This is the floor of a spraying drone's hub; everything hangs from it or stands on it. Datum: hub centre, x left, y rearward, mm.
- Eight arms at 22.5° + 45°k. Clamp blocks 45 wide at radii 100 and 174, M4 at ±18.5 across the arm; an M3 on the arm's line at 100.
- Leg clamps: M3 at (±128, ±107 ±13.5).
- Tank posts: M5 at (±58, ±150).
- Circuit board: M3 at (±25, ±25), 5 mm above the plate.
- Power socket posts: M3 at (±115.1, -111.9) and (±86.9, -140.1).
- Hose tees: M3 at (-11, 9), (0, -65), (0, 83).
- Pump lead in a 12 mm grommet for 1.5 mm sheet at (31, -148).
- The tank's 38 mm filler neck rises past at (-110, 143).

A dry bay of 93 inner radius stands on top and must drain. Each arm clamp loads the plate with up to 0.94 kN; the full tank weighs 200 N, at 3 g in landing. Outdoors, wet with chemicals. 120 a year.

Everything asked for is a hole pattern in one plane, so this is a flat laser-cut sheet with no bends. I choose 7075-T6 because the clamps, legs and tank posts all load thin sheet locally. At 1.5 mm it fits the grommet and weighs about 0.43 kg.

The outline is an octagon with its corners on the arms, where the outer clamps need support. It is 360 mm across the flats, and the corners are cut back to 183 mm from the centre and rounded by 5 mm.

The filler neck stands right at the edge. A closed hole would leave no rim there, so I cut an open notch 41 mm wide, which clears the neck by 1.5 mm all round.

Screw holes are 3.4, 4.5 and 5.5 mm for M3, M4 and M5. A 6 mm hole, 80 mm from the centre, drains the bay. Surface tension can hold at most 4 × 0.072 / (1000 × 9.81 × 0.006) = 0.0049 m of water in it, which is 3.4 mm above the floor, and the circuit board stands 5 mm up. A 2 mm hole could hold 14.7 mm, or 13 mm above the floor, and put the board under water. The edges are brushed and the plate is anodised against the chemicals.

The part in FreeCAD (millimetres):

```python
"""Lower plate."""

import math
import FreeCAD as App
import Part
from FreeCAD import Vector

ARMS = 8
ARM_ANGLES = [22.5 + 45 * k for k in range(ARMS)]
CLEAR = {3: 3.4, 4: 4.5, 5: 5.5}
HUB_R, HUB_NOSE, HUB_CORNER = 195, 183, 5
PLATE_T = 1.5
CLAMP_RADII = (100, 174)
CLAMP_SCREW = 18.5
BAY_DRAIN = 6  # in a much smaller hole, surface tension holds water up to the circuit board
HATCH_D = 160
GROMMET_HOLE = 12
LEG_Y = 107
LEG_CLAMP_X = 128
LEG_CLAMP_SCREW = 13.5
HANGER_X, HANGER_Y = 58, 150
HANGERS = [(a * HANGER_X, b * HANGER_Y) for a in (-1, 1) for b in (-1, 1)]
NECK_AT = (-110, 143)
NECK_ROOM = 41
HOSE_TEES = [(0, 9, 0), (0, -54, 90), (0, 72, -90)]  # x, y and the way of the branch
HOSE_TEE_LUG = 11
PLUG_AT = (101, -126)
PLUG_EAR = 20
BOARD_POST = 25
BOARD_POSTS = [(a * BOARD_POST, b * BOARD_POST) for a in (-1, 1) for b in (-1, 1)]
PUMP_LEAD_AT = (31, -148)


def polar(r, degrees, across=0):
    a = math.radians(degrees)
    return (r * math.cos(a) - across * math.sin(a), r * math.sin(a) + across * math.cos(a))


CLAMP_HOLES = [polar(r, a, s * CLAMP_SCREW) for a in ARM_ANGLES for r in CLAMP_RADII for s in (-1, 1)]
LEG_CLAMPS = [(a * LEG_CLAMP_X, b * LEG_Y) for b in (-1, 1) for a in (-1, 1)]
LEG_POSTS = [(x, y + s * LEG_CLAMP_SCREW) for x, y in LEG_CLAMPS for s in (-1, 1)]
HOSE_TEE_SCREWS = [(x + polar(-HOSE_TEE_LUG, a)[0], y + polar(-HOSE_TEE_LUG, a)[1]) for x, y, a in HOSE_TEES]
PLUG_PLACES = [(s * PLUG_AT[0], PLUG_AT[1], s * 45) for s in (-1, 1)]  # x, y and turn
PLUG_SCREWS = [(x + polar(s * PLUG_EAR, a)[0], y + polar(s * PLUG_EAR, a)[1]) for x, y, a in PLUG_PLACES for s in (-1, 1)]
CLOCK_SCREWS = [polar(CLAMP_RADII[0], a) for a in ARM_ANGLES]  # each clocks an arm; with it out and the caps slack, the arm slides out
LOWER_HOLES = {BAY_DRAIN: [polar(HATCH_D / 2, 135)], CLEAR[3]: LEG_POSTS + PLUG_SCREWS + BOARD_POSTS + HOSE_TEE_SCREWS + CLOCK_SCREWS, CLEAR[4]: CLAMP_HOLES, CLEAR[5]: HANGERS,
               GROMMET_HOLE: [PUMP_LEAD_AT]}


def hub_plate(thickness):
    # an octagon with its corners cut off square to the arms
    half_nose = (HUB_R - HUB_NOSE) / math.tan(math.pi / ARMS)
    points = [Vector(*polar(HUB_NOSE, a, s * half_nose), 0) for a in ARM_ANGLES for s in (-1, 1)]
    outline = Part.Face(Part.makePolygon(points + points[:1]))
    plate = outline.extrude(Vector(0, 0, thickness))
    corners = [e for e in plate.Edges if e.BoundBox.ZLength > thickness / 2]
    plate = plate.makeFillet(HUB_CORNER, corners)

    # the filler neck slides in here
    r = NECK_ROOM / 2
    end = Part.Arc(Vector(0, r, 0), Vector(-r, 0, 0), Vector(0, -r, 0)).toShape()
    sides = Part.makePolygon([Vector(0, -r, 0), Vector(2 * NECK_ROOM, -r, 0), Vector(2 * NECK_ROOM, r, 0), Vector(0, r, 0)])
    neck = Part.Face(Part.Wire([end] + sides.Edges)).extrude(Vector(0, 0, thickness + 2))
    neck.Placement = App.Placement(Vector(*NECK_AT, -1), App.Rotation(Vector(0, 0, 1), ARM_ANGLES[2]))
    return plate.cut(neck)


thickness = PLATE_T
holes = LOWER_HOLES

flat = hub_plate(thickness)
drills = [Part.makeCylinder(d / 2, thickness + 2, Vector(x, y, -1)) for d, places in holes.items() for x, y in places]

result = flat.cut(drills)
Part.show(result)
```
